A floor-washing robot needs a lift-out tank for clean water. A second tank, with other openings, should come from the same tooling to save cost.

Datum: middle of the tank's seat; x rearward.

- Capacity: at least 9 litres, 250 mm above the seat, where a sensor reads full through the flank. It is fixed to the robot at x 113 mm, 3 mm from the flank, and needs a flat place 34 mm long.
- It lifts out upward through an opening 387 × 136 mm, whose rear edge lies at x 191.7 mm.
- Lid: 270 mm above the seat at the front end, 290 mm at the rear. A folded handle needs 12 mm of that.
- Seat: pads at x ±175 mm, 35 mm either side of the centreline.
- Bottom coupling: 24 mm hole at x 136, on the centreline. Its flange hangs 3 mm below the tank's floor and must not touch the ground when the tank is put down.
- Handle: two 6 mm rivet nuts, 80 mm apart, carrying 120 N.
- A hand must get in to clean it.
- 2,000 a year of each version.

A closed 10-litre hollow in small numbers suits rotational moulding: the mould is cheap and needs no core. Polyethylene stands water, detergent and drops. All openings are bored afterwards, so one mould gives both versions.

The body is 374 × 124 mm, with 3 mm to spare at the sensor and 4.7 mm or more elsewhere round it in the opening. Its top slopes with the lid, from about 256 to 276 mm. With a 3.5 mm wall it holds about 9.9 litres up to the sensor.

Long flat flanks would bulge under the water, so each has four upright ribs, 12 mm deep. Their sides slope at 55° and their edges are round, which lets the plastic flow in and the part come out. They sit toward the front, so the flank is flat from x 90 to 180 mm; the sensor takes up 96 to 130 mm.

A foot across each end lifts the floor by 5 mm, so the coupling's flange stays 2 mm off the ground. The 100 mm mouth, toward the rear of the top, lets a hand in.

The model, in build123d:

```python
"""Tank."""

import math
from functools import cache
from build123d import *

TOP_Z, TOP_TILT = 490, 3
TOP = Plane(Location((0, 0, TOP_Z), (0, -TOP_TILT, 0)))
DECK_Z = 250
TANK_X0, TANK_X1, TANK_Y0, TANK_Y1, TANK_TOP_H, TANK_R, TANK_WALL = -182, 192, 67, 191, 29, 7, 3.5
TANK_X = (TANK_X0 + TANK_X1) / 2
TANK_W = TANK_Y1 - TANK_Y0
TANK_FOOT_H, TANK_FOOT_L, TANK_FOOT_SLOPE = 5, 15, 35
RIB_X, RIBS, RIB_PITCH, RIB_Z0, RIB_Z1, RIB_W, RIB_DEEP, RIB_SLOPE = -21.5, 4, 67, 22, 238, 8, 12, 55
TANK_MOUTH_D, FILL_MOUTH_X, POUR_MOUTH_X, TANK_PORT_X, TANK_PORT_D = 100, 129, -119, 141, 24
HANDLE_PITCH = 80
RIVET_NUT_D = 6
TANK_PIPE_X = 148
TANK_PIPE_Y = 36
TANK_PIPE_D = 32
TRAY_SEAT = 3
TANK_Z = DECK_Z + TRAY_SEAT
TANK_TOP = Plane(TOP.offset(TANK_TOP_H).origin - Vector(0, 0, TANK_Z), TOP.x_dir, TOP.z_dir)


def tan(degrees):
    return math.tan(math.radians(degrees))


def rod(start, way, d, length, taper=0.0):
    """A cylinder, or a cone that narrows by the taper (degrees a side), from a point along a direction."""
    place = Plane(origin=start, z_dir=way)
    return Solid.make_cone(d / 2, d / 2 - length * tan(taper), length, place) if taper else Solid.make_cylinder(d / 2, length, place)


def rounded_outline(corners):
    """A face from corners (u, v) or (u, v, radius)."""
    face = Face(Wire.make_polygon([c[:2] for c in corners]))
    for u, v, r in (c for c in corners if len(c) > 2):
        face = face.fillet_2d(r, [face.vertices().sort_by_distance((u, v, 0))[0]])
    return face


def holes(points, way, d, depth=6.0):
    """Cuts holes into the piece in hand, each reaching the depth to both sides of its point."""
    add([rod(Vector(p) - Vector(way).normalized() * depth, way, d, 2 * depth) for p in points], mode=Mode.SUBTRACT)


def bolt_circle(d, count=4, start=45, centre=(0, 0)):
    return [(centre[0] + d / 2 * math.cos(a), centre[1] + d / 2 * math.sin(a)) for a in (math.radians(start + 360 * k / count) for k in range(count))]


def ears(unit):
    x, y, pitch = unit
    return [(x, y - pitch / 2), (x, y + pitch / 2)]


Z = Vector(0, 0, 1)


@cache
def tank_body(wall=0.0):
    """Stands on z = 0, and is symmetric about y = 0. The middle of the seat lies at x = 5."""
    run, r, half = TANK_FOOT_H / tan(TANK_FOOT_SLOPE), TANK_R + 1, TANK_W / 2 - wall
    x0, x1 = TANK_X0 + TANK_FOOT_L, TANK_X1 - TANK_FOOT_L
    top = [(x, TANK_TOP.origin.Z + (x - TANK_TOP.origin.X) * tan(TOP_TILT), r) for x in (TANK_X1, TANK_X0)]
    outline = rounded_outline([(TANK_X0, 0, r), (x0, 0, r), (x0 + run, TANK_FOOT_H, 6), (x1 - run, TANK_FOOT_H, 6), (x1, 0, r), (TANK_X1, 0, r), *top]).outer_wire()
    grow, mouth = 2 * wall * tan(RIB_SLOPE / 2), RIB_W + 2 * RIB_DEEP / tan(RIB_SLOPE)
    on_ribs = lambda edge, y: abs(abs(edge.center().Y) - y) < 0.01 and abs(edge.center().X - RIB_X) < RIBS * RIB_PITCH / 2 and RIB_Z0 - 3 < edge.center().Z < RIB_Z1 + 3
    with BuildPart() as body:
        extrude(Plane.XZ * Face(outline.offset_2d(-wall) if wall else outline), amount=half, both=True)
        fillet([edge for edge in body.edges() if abs(edge.center().Y) > half - 0.01], TANK_R - wall)
        for side in (-1, 1):
            with BuildSketch(Plane.XZ.offset(side * half)):
                with Locations((RIB_X, (RIB_Z0 + RIB_Z1) / 2)), GridLocations(RIB_PITCH, 0, RIBS, 1):
                    SlotOverall(RIB_Z1 - RIB_Z0 + grow, mouth + grow, rotation=90)
            extrude(amount=-side * RIB_DEEP, taper=90 - RIB_SLOPE, mode=Mode.SUBTRACT)
        fillet([edge for edge in body.edges() if on_ribs(edge, half)], 6.5 - wall)
        fillet([edge for edge in body.edges() if on_ribs(edge, half - RIB_DEEP)], 2.5 + wall)
    return body.part


def tank_pipes():
    return ears((TANK_PIPE_X, 0, 2 * TANK_PIPE_Y))


def handle_feet():
    return bolt_circle(HANDLE_PITCH, 2, 0, (TANK_X, 0))


def tank_holes(recovery):
    """(point, the way into the tank, diameter). The recovery tank has its pipes, and a second mouth, far from them, to pour and rinse it by."""
    top = [(FILL_MOUTH_X, TANK_MOUTH_D), *[(POUR_MOUTH_X, TANK_MOUTH_D)] * recovery, *[(x, RIVET_NUT_D) for x, y in handle_feet()]]
    floor = [(TANK_PORT_X, 0, TANK_PORT_D), *[(x, y, TANK_PIPE_D) for x, y in tank_pipes()] * recovery]
    return [(TANK_TOP.from_local_coords((x, 0, 0)), -TANK_TOP.z_dir, d) for x, d in top] + [(Vector(x, y, TANK_FOOT_H), Z, d) for x, y, d in floor]


recovery = False

with BuildPart() as tank:
    add(tank_body() - tank_body(TANK_WALL))
    for point, way, d in tank_holes(recovery):
        holes([point], way, d, TANK_WALL + 0.5)

result = tank.part
```
